- Needed: 20,000 a year. A tray under a robotic mower's top cover that carries two lids and the stop bar. It floats 8 mm each way over the chassis roof (z 198).
- Datum: lawn, centre line, 20 mm behind the drive axle; y forward, mm.
- Cover's screw bosses: z 206 at (±116, −30), (±93, 240); z 222 at (±110, 110).
- Lid pins, 3 × 60, along x: y 270, z 227.5; y 65, z 250.3. Lid saddles end at x ±25.3 (front), ±25.6 (rear).
- Stop bar: 9 mm posts at (±60, 115) with 12 mm washers at z 222; travel 7 down; ribs at z 248; springs 16.6 across, from z 232.5. It must tilt when struck at one end.
- Switches, 18.5 × 6.5, on z 214: (±10.5, 133), (52, 57).
- Magnets, 10 × 5, underside z 205: (±58, 238), (−68, −22).
- Front lid's catch magnets, underside z 243, each over a screw head: (±55, 162). Rear lid rests at z 223: (±84, −36); its spring's 1 mm leg hangs at x 20.4, y 67.6, down to z 232.3, and presses forward.
- Switch leads, 2.4 across, are gripped on their way and leave over the right wall at y 150.
- Reach through to a 46 mm knob grip at (0, 235), to keys, x ±45, y −41 to −1, and to display and main switch, x −49 to 66, y 14 to 40.
- 200 N on the bar; 20 N at an open lid's edge.

Nearly everything here is a position, so one moulding holds them all, and lids and bar take their places from one tool. I use ASA, like the cover it is screwed to, so both move alike with heat.

The floor is 2.5 mm thick with a raised rim. A 22 mm high beam crosses under the stop bar. With 100 N on each post, the beam alone sees about 33 MPa at its lead notch, 32 mm from the pillar screw: 3,200 N mm over 97 mm³. The floor helps to carry it. A load at one end of the bar nearly doubles the moment, and is to be tested.

The post guides end at z 241, where the bar's ribs land after 7 mm. Their bores are oval along x, so the bar can tilt. Two ribs stay each front lug to the side wall against a push on the open lid, whose tail lies against the lug's sloping face.

The knob's opening is 70 mm, which clears the 46 mm grip through the 8 mm float. Slides core the pin holes, and windows in the floor let the core form the front lugs' overhang.

CAD program (build123d, mm):

```python
"""Hatch frame. The tray under the hatches"""

import functools
import math
from build123d import *

DRAFT = 0.6  # usual draft of moulded faces, degrees
SIDES = (-1, 1)  # left, right
SEAM_Z = 140  # lower edge of the white shell
SHELL_WALL = 3.4
BOW_X = 250
SHELL_NET = [
    (-127, 27, [(0, 126), (53, 127), (101, 128), (139, 129), (171, 130), (200, 129), (222, 127), (232, 125), (242, 120)]),
    (-116, 23, [(0, 162), (54, 163), (104, 164), (142, 164), (176, 164), (206, 164), (228, 157), (236, 141), (247, 123)]),
    (-82, 15, [(0, 216), (55, 215), (106, 212), (141, 208), (176, 205), (209, 204), (230, 197), (238, 160), (248, 127)]),
    (-15, 3, [(0, 248), (56, 246), (107, 241), (143, 237), (176, 234), (208, 233), (231, 230), (240, 179), (249, 129)]),
    (59, -6, [(0, 256), (56, 254), (110, 246), (140, 243), (171, 238), (204, 234), (229, 229), (242, 179), (253, 129)]),
    (132, -5, [(0, 258), (56, 255), (111, 245), (140, 241), (163, 219), (205, 212), (233, 204), (248, 167), (256, 129)]),
    (203, -12, [(0, 252), (53, 249), (106, 240), (134, 233), (157, 191), (204, 179), (243, 166), (254, 150), (256, 128)]),
    (273, -23, [(0, 233), (50, 231), (98, 225), (125, 215), (150, 176), (201, 165), (243, 157), (252, 147), (253, 128)]),
    (341, -39, [(0, 206), (45, 204), (86, 197), (113, 187), (141, 163), (189, 157), (231, 153), (243, 146), (245, 128)]),
    (398, -56, [(0, 172), (41, 171), (78, 168), (106, 163), (133, 153), (173, 148), (208, 146), (226, 141), (233, 126)]),
    (439, -68, [(0, 147), (39, 148), (74, 149), (101, 148), (127, 147), (161, 144), (192, 140), (212, 135), (225, 124)]),
    (457, -64, [(0, 129), (38, 128), (74, 127), (101, 127), (127, 128), (158, 128), (187, 126), (206, 124), (220, 120)]),
]
STRIP_REAR = [(104, -135), (99.5, 0), (90, 140)]
STRIP_FRONT = [(90, 140), (81, 215), (66, 286)]
BAR_Y = (90, 140)
DISC_Y = 178
BAR_TRAVEL = 7  # a press on one end still gives its middle half of this
FRONT_HINGE, REAR_HINGE = (270, 227.5), (65, 250.3)  # y, z
FRONT_LUG_SLOPE = -21.3
REAR_LUG_SLOPE = 4.9
BOSS = 9
CLEAR = 4.5
SMALL_PILOT = 2.3
SMALL_BOSS = 6.4
FRAME_Z, FRAME_Y, FRAME_GROW = (203.5, 206), (-62, 292), 7
FRAME_SEATS, EAR_T = {(116, -30): 206, (110, 110): 222, (93, 240): 206}, 2.5
CONSOLE_OPENING = [(56, -50), (56, 2), (76, 8), (76, 46), (8, 46), (8, 78)]
KNOB_OPENING = 70
LUG_X, LUG_ROOT, PIN_D, PIN_LENGTH = 27.5, 4.4, 3, 60
LUG_STAYS, LUG_STAY_Z = (150, 250), 221.5  # two ribs from each front lug to the side wall take a push on the open hatch: y of their outer ends, top
CATCHES, CATCH_Z = [(55, 162)], 243  # magnets that keep the front hatch shut
RESTS, REST_Z = [(84, -36)], 223  # where the rear hatch lies
BAR_POSTS = [(60, 115)]
BAR_POST_Z = 222
BAR_SEAT_Z = (232.5, 248)
BAR_GUIDE, BEAM_Z, RIB_T = (10.6, 9.9), 228, 2  # oval bores for its posts, on a beam that takes a slap on the bar
MICRO_HOLES = [(6.5, 0)]
MICRO_Z = 214
STOP_SWITCHES = [(10.5, 133)]
HATCH_SWITCH = (52, 57)
SWITCH_LEAD_D, LEAD_GRIP_Y, LEAD_GRIP_Z, BEAM_NOTCH_X = 2.4, 150, 224, 78  # notches that grip their leads
COIL_X = (8, 21)
COIL_D = 5.2
COIL_WIRE = 1
FRONT_SENSORS, REAR_SENSOR = [(58, 238)], (-68, -22)
MODULE = 1.5
RING_TEETH = 57
PINION_TEETH = 19
KNOB_Y = DISC_Y + MODULE * (RING_TEETH + PINION_TEETH) / 2


def both(points):
    """The points and their mirror images across the centre plane."""
    return [(side * x, y) for x, y in points for side in (SIDES if x else (1,))]


def seats(heights):
    """x, y, z of the screw seats on both sides."""
    return [(x, y, z) for place, z in heights.items() for x, y in both([place])]


def outline(half):
    """A symmetric polygon from its right half, tail to nose."""
    return [*half, *[(-x, y) for x, y in reversed(half)]]


def lean(height, angle=DRAFT):
    """How far a drafted face moves over that height."""
    return abs(height) * math.tan(math.radians(angle))


def plan(points, radius=0.0, grow=0.0):
    """A polygon with rounded corners, as a sketch; grow moves its edge outward."""
    with BuildSketch() as sketch:
        turn = sum(a[0] * b[1] - a[1] * b[0] for a, b in zip(points, [*points[1:], points[0]]))
        Polygon(*(points if turn > 0 else points[::-1]), align=None)
        if radius:
            fillet(sketch.vertices(), radius)
        if grow:
            offset(amount=grow, kind=Kind.INTERSECTION)
    return sketch.sketch


def oblong(width, length, at=((0, 0),), radius=0.0, angle=0.0):
    """Rectangles about the given centres, as a sketch."""
    with BuildSketch() as sketch:
        with Locations(*at):
            RectangleRounded(width, length, radius, rotation=angle) if radius else Rectangle(width, length, rotation=angle)
    return sketch.sketch


def drafted(sketch, z0, z1, angle=DRAFT):
    """The sketch, laid at z0 and drawn up or down to z1, narrowing by the draft angle."""
    with BuildPart() as prism:
        for face in sketch.faces():
            extrude(face if face.normal_at().Z > 0 else -face, abs(z1 - z0), taper=angle)
        if z1 < z0:
            mirror(about=Plane.XY, mode=Mode.REPLACE)
    return prism.part.translate((0, 0, z0))


def turned(profile):
    """A body of revolution about z from (radius, z) corners."""
    with BuildPart() as body:
        revolve(Plane.XZ * plan(profile), Axis.Z)
    return body.part


def pegs(d, z0, z1, at=((0, 0),), angle=DRAFT, lead=0.0):
    """Round bosses or core pins, d across at z0 and narrowing toward z1; lead flares the end at z0 (a hole's lead-in)."""
    mouth = [(d / 2 + lead, z0), (d / 2, z0 + math.copysign(lead, z1 - z0))] if lead else [(d / 2, z0)]
    peg = turned([(0, z0), *mouth, (d / 2 - lean(z1 - z0, angle), z1), (0, z1)])
    return [Pos(*place) * peg for place in at]


def bores(d, z0, z1, at=((0, 0),), lead=0.0):
    """Seats and short holes without draft."""
    return pegs(d, z0, z1, at, 0, lead)


def rib(a, b, thick, z0, z1):
    """A drafted rib from a to b in plan, rooted at z0."""
    way = Vector(*b) - Vector(*a)
    return drafted(oblong(way.length, thick, [((a[0] + b[0]) / 2, (a[1] + b[1]) / 2)], angle=math.degrees(math.atan2(way.Y, way.X))), z0, z1)


def cut(*tools):
    add([solid for tool in tools for solid in (tool if isinstance(tool, list) else tool.solids())], mode=Mode.SUBTRACT)


def join(*bodies):
    add([solid for body in bodies for solid in (body if isinstance(body, list) else body.solids())])


def keep(body):
    add(body, mode=Mode.INTERSECT)


def spline_point(points, t):
    """The point at t (0 to 1) of the cubic B-spline that the points control."""
    spans = len(points) - 3
    knots = [0, 0, 0, *[k / spans for k in range(spans + 1)], 1, 1, 1]
    first = min(max(int(t * spans), 0), spans - 1)
    work = list(points[first : first + 4])
    for level in (1, 2, 3):
        for k in range(3, level - 1, -1):
            low, high = knots[first + k], knots[first + k + 4 - level]
            work[k] = work[k - 1] + (work[k] - work[k - 1]) * ((t - low) / (high - low))
    return work[3]


@functools.cache
def shell_section(u):
    """Control points of the shell's cross section at u (0 at the tail, 1 at the nose), left to right."""
    net = [[Vector(x, y + bow * (x / BOW_X) ** 2, z) for x, z in [*[(-x, z) for x, z in half[:0:-1]], *half]] for y, bow, half in SHELL_NET]
    return [spline_point(column, u) for column in zip(*net)]


@functools.cache
def shell_point(u, v, step=1e-4):
    """A point of the shell's surface and its normal."""
    here = spline_point(shell_section(u), v)
    return here, (spline_point(shell_section(u), v + step) - here).cross(spline_point(shell_section(u + step), v) - here).normalized()


@functools.cache
def dome(height, strip=False, rows=45, columns=56):
    """All that lies under the shell's surface, raised by height; strip gives only the part along the centre."""
    along = range(rows - 4) if strip else range(rows + 1)
    across = range(16, columns - 15, 2) if strip else range(columns + 1)
    sections = []
    for row in along:
        points = [point + normal * height for point, normal in (shell_point(row / rows, column / columns) for column in across)]
        sections.append(Wire([Edge.make_spline(points, parameters=list(range(len(points))))]))
    return Solid.extrude(Shell.make_loft(sections).face(), (0, 0, -SEAM_Z - 60))


def screw_wells(heights, floor, thick, pin=lambda d, z0, z1, place: pegs(d, z0, z1, [place])):
    """Clearance holes through the seats, and a well for the screw's head under each seat that stands on a pillar."""
    holes = [pin(CLEAR + 0.1, z - thick, z, (x, y)) for x, y, z in seats(heights)]
    return holes + [pin(BOSS + 0.2, floor, z - thick, (x, y)) for x, y, z in seats(heights) if z - thick > floor]


def mirrored_ribs(lines, thick, z0, z1):
    return [rib((side * a[0], a[1]), (side * b[0], b[1]), thick, z0, z1) for a, b in lines for side in SIDES]


def along_x(y, z):
    """Lays a piece's z axis along +x."""
    return Pos(0, y, z) * Rot(0, 90, 0)


MICROSWITCHES = [*[Pos(*place, MICRO_Z) for place in both(STOP_SWITCHES)], Pos(*HATCH_SWITCH, MICRO_Z) * Rot(0, 0, -90)]  # the plunger points along their -y
MICRO_SCREWS = [tuple((switch * Pos(*hole)).position)[:2] for switch in MICROSWITCHES for hole in both(MICRO_HOLES)]
SHELL_MAGNETS = [*both(FRONT_SENSORS), REAR_SENSOR]


def frame_plan(grow):
    with BuildSketch() as sketch:
        with BuildLine():
            right = ThreePointArc((101.5 + grow, FRAME_Y[0] + FRAME_GROW - grow), (STRIP_FRONT[0][0] + 1 + grow, BAR_Y[1]), (68 + grow, FRAME_Y[1] - FRAME_GROW + grow))
            mirror(right, Plane.YZ)
            for end in (right @ 0, right @ 1):
                Line(end, (-end.X, end.Y))
        make_face()
    return sketch.sketch


def hinge_lug(x, hinge, slope):
    """A lug for the hinge pin; the open hatch's tail lies against its sloping front."""
    y, z = hinge
    high = z - FRAME_Z[1]
    toe = 3.5 + lean(high, slope)
    levels = [(FRAME_Z[1], LUG_ROOT, 9 - min(toe, 3.5), toe), (z + 1.4, LUG_ROOT - 2 * lean(high), 3.5, 3.5), (z + 3.4, LUG_ROOT - 2 * lean(high) - 0.6, 1.6, 1.6)]
    return Solid.make_loft([(Pos(0, 0, level) * oblong(thick, back + front, [(x, y + (front - back) / 2)])).wire() for level, thick, back, front in levels], ruled=True)


def lug_windows(top):
    """Let the core form the front lugs' overhang."""
    toe = FRONT_HINGE[0] + 3.5 + lean(FRONT_HINGE[1] - FRAME_Z[1], FRONT_LUG_SLOPE)
    return drafted(oblong(LUG_ROOT + 2, 12, both([(LUG_X, toe + 6)])), FRAME_Z[0], top)


floor, top = FRAME_Z
posts, magnets, post_y = both(BAR_POSTS), SHELL_MAGNETS, BAR_POSTS[0][1]
beyond, lug_y = STRIP_REAR[0][0] + FRAME_GROW, FRONT_HINGE[0] - 6
with BuildPart() as ribs:  # the beam under the stop bar, and ribs from the lugs and the rests; all end in the walls or the beam
    join(rib((-beyond, post_y), (beyond, post_y), RIB_T, top, BEAM_Z), *mirrored_ribs([((LUG_X, REAR_HINGE[0] + 3), (LUG_X, post_y))], RIB_T, top, top + 12))
    join(*mirrored_ribs([((x + 4, y), (beyond, y)) for x, y in RESTS], RIB_T - 0.2, top, top + 10))
    join(*mirrored_ribs([((LUG_X - 1, lug_y), (beyond, y)) for y in LUG_STAYS], RIB_T, top, LUG_STAY_Z))
    join(*mirrored_ribs([((LUG_X + 5, lug_y - 1), (LUG_X + 5, FRAME_Y[1]))], RIB_T, top, top + 4))
    keep(drafted(frame_plan(FRAME_GROW - 1.5), floor, BEAM_Z + 1))
with BuildPart() as frame:
    add(drafted(frame_plan(FRAME_GROW), floor, 262))
    keep(dome(-SHELL_WALL - 0.4, True))
    cut(drafted(frame_plan(FRAME_GROW - 3 + lean(262 - top)), 262, top))
    join(*[drafted(oblong(23, 15, [(x - math.copysign(4, x), y)], 7), floor, top) for x, y, _ in seats(FRAME_SEATS)])
    join(*[pegs(BOSS + 4.6, top, z, [(x, y)]) for x, y, z in seats(FRAME_SEATS) if z > top])
    join(*[hinge_lug(side * LUG_X, hinge, slope) for side in SIDES for hinge, slope in ((FRONT_HINGE, FRONT_LUG_SLOPE), (REAR_HINGE, REAR_LUG_SLOPE))])
    cut(lug_windows(top))
    leg_y = REAR_HINGE[0] + (COIL_D + COIL_WIRE) / 2
    join(drafted(oblong(10, 2.4, [(COIL_X[1] + 1.5, leg_y + 1.2 - lean(27))]), top, REAR_HINGE[1] - 11))  # seat of the torsion spring
    join(pegs(SMALL_BOSS + 1.2, top, CATCH_Z - 2.4, both(CATCHES)), drafted(oblong(10, 2.4, both(RESTS)), top, REST_Z), pegs(14, top, top + 4, magnets))
    join(pegs(17.8, top, BAR_SEAT_Z[0], posts), pegs(14, BAR_SEAT_Z[0], BAR_SEAT_Z[1] - BAR_TRAVEL, posts))
    join(ribs.part, pegs(SMALL_BOSS, top, MICRO_Z, MICRO_SCREWS))
    for (x, y), z in FRAME_SEATS.items():  # a web to each pillar, two gussets on each flat ear
        webs = [((x - 11.5, y), (x - 5, y))] if z > top else [((x - 10.4, y + side * 6.2), (x, y + side * 6.2)) for side in SIDES]
        join(*mirrored_ribs(webs, RIB_T - 0.4 * (z == top), top, max(z - 1, top + 6)))
    with BuildSketch(mode=Mode.PRIVATE) as guides:
        with Locations(*posts):
            SlotOverall(*BAR_GUIDE)
    cut(pegs(13.4, floor, BAR_POST_Z, posts), drafted(guides.sketch, BAR_SEAT_Z[1] - BAR_TRAVEL, BAR_POST_Z, 0.5))
    cut(pegs(SMALL_PILOT, CATCH_Z - 2.4, CATCH_Z - 14, both(CATCHES), 0.5, 0.3), pegs(3.6, floor, CATCH_Z - 16, both(CATCHES)), bores(10.15, top + 4, top - 1, magnets, 0.4))
    cut(drafted(plan(outline(CONSOLE_OPENING), 3), floor, top), pegs(KNOB_OPENING, floor, top, [(0, KNOB_Y)]), drafted(oblong(16, 24, [(0, FRONT_HINGE[0])], 3), floor, top))
    cut(pegs(SMALL_PILOT, MICRO_Z, top - 0.5, MICRO_SCREWS, 0.5, 0.3), *screw_wells(FRAME_SEATS, floor, EAR_T))
    grip = SWITCH_LEAD_D - 0.2 + 2 * lean(250 - LEAD_GRIP_Z)
    cut(drafted(oblong(16, grip, [(STRIP_FRONT[0][0] + FRAME_GROW, LEAD_GRIP_Y)]), 250, LEAD_GRIP_Z), drafted(oblong(grip, 4 * RIB_T, [(BEAM_NOTCH_X, post_y)]), 250, LEAD_GRIP_Z))
    cut(*[along_x(*hinge) * Cylinder(PIN_D / 2 + 0.12, PIN_LENGTH + 4, mode=Mode.PRIVATE) for hinge in (FRONT_HINGE, REAR_HINGE)])

result = frame.part
```
